A dulcimer's sound box needs two identical side walls, so 120 a year. Each stands between a back and a top whose inner faces are 42 mm apart; both plates have a groove 1 mm deep along the wall's line, cut to suit its thickness. With x from the nut, the wall's outer face starts at x = -9, 14.9 mm from the centreline, and runs straight at 16.5° outward, R208, straight at 10° inward, R282, straight at 13° outward, R158, and straight at 31° inward to x = 726, 13.6 mm out. Its half-width is 72.5 mm at x = 216, 52.9 at 370 and 85.8 at 562. Wedge-shaped blocks are glued inside both ends. It helps carry 240 N of string pull, and special tooling must stay cheap.

I bend the wall from one strip of cherry, 2.5 mm thick and about 765 mm long. Sawing the curve from solid wood would leave short grain in the bouts.

The tightest bend, at the lower bout, strains the faces by 2.5 / (2 x 157) = 0.8%. That is about where dry cherry breaks, so the strip is steamed, bent over a simple form and left on it to dry. The plates' grooves take up what springs back.

The strip is 44 mm high: 42 mm between the plates and 1 mm in each groove. Its thickness is the same throughout and its top and bottom edges are parallel, so turned over it serves as the opposite wall. The ends are cut square to the strip, a plain saw cut; the inner face is therefore slightly shorter than the outer.

The model, in OpenSCAD:

```openscad
// Side.

$fn = 720;

HEAD_X = -9;
TAIL_X = 726;
BOX_H = 48;
PLATE_T = 3;
OVERHANG = 2;
SIDE_T = 2.5;
GROOVE_DEPTH = 1;
INSIDE_H = BOX_H - 2 * PLATE_T;
SIDE_H = INSIDE_H + 2 * GROOVE_DEPTH;
HEADINGS = [16.5, -10, 13, -31];  // of the outline's four straights, from head to tail
STRAIGHTS = [172, 70, 96];
BOUT_RADII = [210, 280, 160];  // upper bout, waist, lower bout
HEAD_W = 34;

// The far half of the body's outline, moved inward by inset: four straights and three arcs.
// Gives [x, y, heading] at the start, along each arc, and at the tail.
function outline(inset = 0) =
    let (first = HEADINGS[0], y = HEAD_W / 2 - inset / cos(first))
    concat([[HEAD_X, y, first]], bouts(HEAD_X, y, inset));

// The outline's stations from bout i to the tail, where [x, y] is the start of the straight before it.
function bouts(x, y, inset, i = 0) =
    let (start = HEADINGS[i])
    i == len(STRAIGHTS)
        ? [[TAIL_X, y + (TAIL_X - x) * tan(start), start]]
        : let (
            end = HEADINGS[i + 1],
            length = STRAIGHTS[i] + (i == 0 ? inset * tan(start) : 0),
            r = sign(end - start) * BOUT_RADII[i] + inset,  // positive for a left turn
            cx = x + length * cos(start) - r * sin(start),
            cy = y + length * sin(start) + r * cos(start),
            steps = ceil(abs(end - start) * $fn / 360),
            arc = [
                for (k = [0 : steps])
                    let (heading = start + (end - start) * k / steps)
                    [cx + r * sin(heading), cy - r * cos(heading), heading]
            ]
        )
        concat(arc, bouts(arc[steps][0], arc[steps][1], inset, i + 1));

// A side's outer and inner face. Its ends are square, so the inner face is the shorter.
module side_profile() {
    stations = outline(OVERHANG);
    outer = [for (s = stations) [s[0], s[1]]];
    inner = [for (s = stations) [s[0] + SIDE_T * sin(s[2]), s[1] - SIDE_T * cos(s[2])]];
    polygon(concat(outer, [for (i = [len(inner) - 1 : -1 : 0]) inner[i]]));
}

module side() {
    linear_extrude(height = SIDE_H, center = true)
        side_profile();
}

side();
```
